A removable box carries a robot's turntable and payload. Its sheet walls, 3 mm aluminium, measure 318 mm across and 350 mm along outside, and are open at the bottom. Design the base that joins them to the deck.

All positions run from the box's centre. The flat deck, 432 mm wide, has M6 studs at ±199 mm across, at −146, 0 and +146 mm along. Hand knobs go on the four outer ones. The turntable's drive must enter from below after the box is finished. It spans from −108 to +88 mm across and from −125 to +147 mm along.

In a hard stop with 100 kg on board, the box pulls up with about 130 N at each of the two rear knobs. Rain and dirt reach it. 20 a year.

The base must stretch from the walls out to the studs and leave the middle open. A flat ring of 5052 plate does this: it is laser-cut in one go and welds to the box's aluminium walls.

At 426 × 364 mm it stays inside the deck's edge and stands 54 mm out from the side walls, where the studs are. Front and back need only 7 mm for the weld.

Thickness is set by the lift at a knob, 40 mm from the wall: 130 × 40 = 5200 Nmm. Shared by an 80 mm wide strip of 4 mm plate (213 mm³), that is 24 MPa, against a yield of about 65 MPa where the weld has softened the 5052. The strip (427 mm⁴) bends by 130 × 40³ / (3 × 70,000 × 427) = 0.09 mm at the knob, so the base stays stiff.

The 300 × 330 mm opening lets the drive through and leaves a ledge of 6 to 7 mm inside the walls. Its corners have a 30 mm radius. Six 7 mm holes drop over the M6 studs with play for a welded part.

CAD program (FreeCAD, mm):

```python
"""Box flange."""

import FreeCAD as App
import Part
from FreeCAD import Vector

SIDES = (-1, 1)
STUD_X = 199
STUD_YS = [86 + 146 * k for k in range(-2, 2)]
STUDS = [(s * STUD_X, y) for s in SIDES for y in STUD_YS]
BOX_Y = 86
FLANGE, FLANGE_T, FLANGE_OPENING = (426, 364), 4, (300, 330)


def rounded_plate(length, width, radius):
    plate = Part.makeBox(length, width, FLANGE_T, Vector(-length / 2, -width / 2, 0))
    corners = [e for e in plate.Edges if abs(e.CenterOfMass.z - FLANGE_T / 2) < 1e-6]
    return plate.makeFillet(radius, corners)


def holes(points, diameter, depth):
    return [Part.makeCylinder(diameter / 2, depth, Vector(x, y, FLANGE_T - depth)) for x, y in points]


part = rounded_plate(*FLANGE, 10)
part = part.cut(rounded_plate(*FLANGE_OPENING, 30))  # the drive goes in here
part = part.cut(holes([(x, y - BOX_Y) for x, y in STUDS if y > STUD_YS[0]], 7, FLANGE_T))

result = part
Part.show(result)
```
